The rear wall of a robot's torso frame stands with its front face 39 mm behind the waist pivot and its rear face at 45 mm. From that pivot (x sideways, z up) it meets:

- at (0, 0), a pivot bearing 16 mm outside, 5 mm wide;
- shoulder plates, M3 at (±93, 193) and (±84, 236), 4 mm dowels at (±91, 202) and (±86, 227);
- a shelf, M3 at (±45, 181), 4 mm dowels at (±24, 181);
- a neck deck, M3 at (±45, 287), 2.5 mm dowels at (±24, 287);
- a battery, 132 mm wide, z = 186 to 278, sliding through;
- latch keepers, M3 at (±79, 208) and (±79, 218);
- a computer, M3 at (40, 149) and (-40, 99);
- cover studs needing 6.2 mm holes at (±84, 168), (±67, 121) and (±50, 84);
- a lifting handle, M6 at (±72.5, 296).

The handle may carry the whole 39 kg, 76 mm behind the rear face, with jolts. We need 1,000 a year.

Everything here lies in one plane, so the part is a 6 mm plate, milled with all its holes. The battery opening is 132.6 by 92.6 mm, 0.3 mm clear on each side, and it decides the strength. Beside its upper corners only about 17.5 mm of plate is left.

Lifting the robot puts 39 × 9.81 / 2 = 191 N on each side of the handle. At 76 mm that is 14.5 N m. If one strip took it all, its section modulus of 17.5 × 6² / 6 = 105 mm³ would see 138 MPa. A jolt of two and a half times makes 345 MPa, over the yield of 6061-T6 at about 276, so I choose 7075-T6.

Two ears rise to z = 305 for the handle's M6 threads. The bearing seat is sunk 5 mm deep from the rear face, with a 1 mm lip in front of it. Dowel holes are 0.05 mm over size, so that the plate still goes on over all the dowels at once. A 64 by 104 mm window, a triangular one above the pivot and two side slots take out weight and let cables through.

The model, in FreeCAD:

```python
"""Back plate."""

import math

import FreeCAD as App
import Part
from FreeCAD import Vector


def pair(*points):
    """The points, and their mirror images across the second axis."""
    return [*points, *[(-p[0], *p[1:]) for p in points[::-1] if p[0]]]


SHOULDER_X, SHOULDER_Z, SHOULDER_TILT = 190, 236, 12  # shoulder centre from the waist cross
CLEAR = {2: 2.4, 2.5: 2.9, 3: 3.4, 4: 4.5, 5: 5.5, 6: 6.6}  # ISO 273
BEARINGS = {"688": (8, 16, 5)}
LEAD = 0.4  # lead-in chamfer of every seat
DOWEL_SLIP = 0.05  # a reamed hole over a dowel that is pressed into the other piece
TIGHT = 0.02  # a ball bearing's seat in a link under the bearing
STUD_HOLE = 6.2
MEDIUM_LENGTH = 5 + 44 + 9  # nose, width and tail of the medium joint module
SHOULDER_NECK = (42, 27)
PLATE = (39, 45)  # faces of the chest and back plates from the middle
SHOULDER_PLATE = SHOULDER_NECK[0] + MEDIUM_LENGTH  # its outer face from the shoulder centre
SHOULDER_EDGE_SCREW = 22
SHOULDER_EDGE_DOWEL = 13
PACK_HALF = 66
PACK_Z = (186, 278)
PACK_PLAY = 0.3
LATCH_Z = 213
KEEPER_SCREWS = [(79, LATCH_Z - 5), (79, LATCH_Z + 5)]
DECK_THICK, SHELF_THICK, DECK_SCREW, DECK_DOWEL, NECK_DECK = 6, 10, 45, 24, 290
EDGE_DOWEL = 4
DECK_PIN = 2.5
BACK_STUDS = pair((84, 168), (67, 121))
LOIN_STUDS = pair((50, 84))
HANDLE_ROOT = (72.5, 296)
COMPUTER_HOLES = [(40, 25), (-40, -25)]
COMPUTER_AT = 124  # on the back plate
PIVOT = "688"


def outline(*corners):
    """A polygon (u, v, radius) with rounded corners."""
    points = [Vector(c[0], PLATE[0], c[1]) for c in corners]
    spans = []
    for k, corner in enumerate(corners):
        here, radius = points[k], corner[2]
        back = (points[k - 1] - here).normalize()
        on = (points[(k + 1) % len(points)] - here).normalize()
        half = back.getAngle(on) / 2
        leg = radius / math.tan(half)
        crown = here + (back + on).normalize() * (radius / math.sin(half) - radius)
        spans.append((here + back * leg, crown, here + on * leg))
    edges = []
    for k, (start, crown, end) in enumerate(spans):
        edges.append(Part.LineSegment(spans[k - 1][2], start).toShape())
        edges.append(Part.Arc(start, crown, end).toShape())
    return Part.Face(Part.Wire(edges))


def rect(u0, u1, v0, v1, radius):
    return outline((u0, v0, radius), (u1, v0, radius), (u1, v1, radius), (u0, v1, radius))


def slot(a, b, width):
    a, b = Vector(a[0], PLATE[0], a[1]), Vector(b[0], PLATE[0], b[1])
    along = (b - a).normalize() * (width / 2)
    side = Vector(-along.z, 0, along.x)
    return Part.Face(Part.Wire([
        Part.LineSegment(a + side, b + side).toShape(),
        Part.Arc(b + side, b + along, b - side).toShape(),
        Part.LineSegment(b - side, a - side).toShape(),
        Part.Arc(a - side, a - along, a + side).toShape(),
    ]))


def prism(sketch, over=0):
    """A sketch drawn out through the plate, and past both of its faces by over."""
    return sketch.translated(Vector(0, -over, 0)).extrude(Vector(0, PLATE[1] - PLATE[0] + 2 * over, 0))


def drill(points, d):
    """Tools for holes through the plate."""
    return [Part.makeCylinder(d / 2, PLATE[1] - PLATE[0] + 2, Vector(u, PLATE[0] - 1, v), Vector(0, 1, 0)) for u, v in points]


def bearing_seat(name, deep):
    """A ball bearing's seat, with a lip that bears on the outer ring only."""
    radius = (BEARINGS[name][1] - TIGHT) / 2
    face, inward = Vector(0, PLATE[1], 0), Vector(0, -1, 0)
    return [
        Part.makeCylinder(radius, deep, face, inward),
        Part.makeCone(radius + LEAD, radius, LEAD, face, inward),
        *drill([(0, 0)], BEARINGS[name][1] - 3),
    ]


# The shoulder centre, with x along the pitch axis
SHOULDER_AXIS = App.Placement(Vector(SHOULDER_X, 0, SHOULDER_Z), App.Rotation(Vector(0, 1, 0), -SHOULDER_TILT))
SHELF = PACK_Z[0]


def shoulder_edge(reach):
    """Two places (x, z) on the edge of the left shoulder plate."""
    places = [SHOULDER_AXIS.multVec(Vector(-SHOULDER_PLATE - 4, 0, v)) for v in (-reach, reach)]
    return [(p.x, p.z) for p in places]


EDGE_SCREWS = pair(*shoulder_edge(SHOULDER_EDGE_SCREW), (DECK_SCREW, SHELF - SHELF_THICK / 2), (DECK_SCREW, NECK_DECK - DECK_THICK / 2))
EDGE_DOWELS = {
    EDGE_DOWEL: pair(*shoulder_edge(SHOULDER_EDGE_DOWEL), (DECK_DOWEL, SHELF - SHELF_THICK / 2)),
    DECK_PIN: pair((DECK_DOWEL, NECK_DECK - DECK_THICK / 2)),
}


def torso_plate(studs, top):
    """What the chest and back plates share: outline, roll pivot, edge screws and dowels, the computer's threads and stud holes."""
    plate = prism(outline((0, -21, 13), *pair((58, 52, 20), (64, 104, 20), (82, 120, 10), (101, 178, 10), (97, 208, 20), *top)))
    tools = bearing_seat(PIVOT, 5)
    tools += drill(EDGE_SCREWS, CLEAR[3])
    for d, points in EDGE_DOWELS.items():
        tools += drill(points, d + DOWEL_SLIP)
    tools += drill(studs, STUD_HOLE)
    tools += drill([(u, v + COMPUTER_AT) for u, v in COMPUTER_HOLES], 3)
    tools.append(prism(outline((0, 14, 6.5), *pair((32, 54, 6.5))), 1))
    tools += [prism(slot((s * 70, 146), (s * 75, 160), 13), 1) for s in (-1, 1)]
    return plate.cut(tools)


HANDLE_SCREWS = pair(HANDLE_ROOT)


def pack_outline(grown=0.0):
    return rect(-PACK_HALF - grown, PACK_HALF + grown, PACK_Z[0] - grown, PACK_Z[1] + grown, 6.5)


part = torso_plate(BACK_STUDS + LOIN_STUDS, [(84, 270, 20), (80, 305, 4), (62, 305, 4), (52, 292, 8)])
part = part.cut([
    prism(pack_outline(PACK_PLAY), 1),
    prism(rect(-32, 32, 66, 170, 8), 1),
    *drill(pair(*KEEPER_SCREWS), 3),
    *drill(HANDLE_SCREWS, 6),
])

result = part.removeSplitter()
Part.show(result)
```
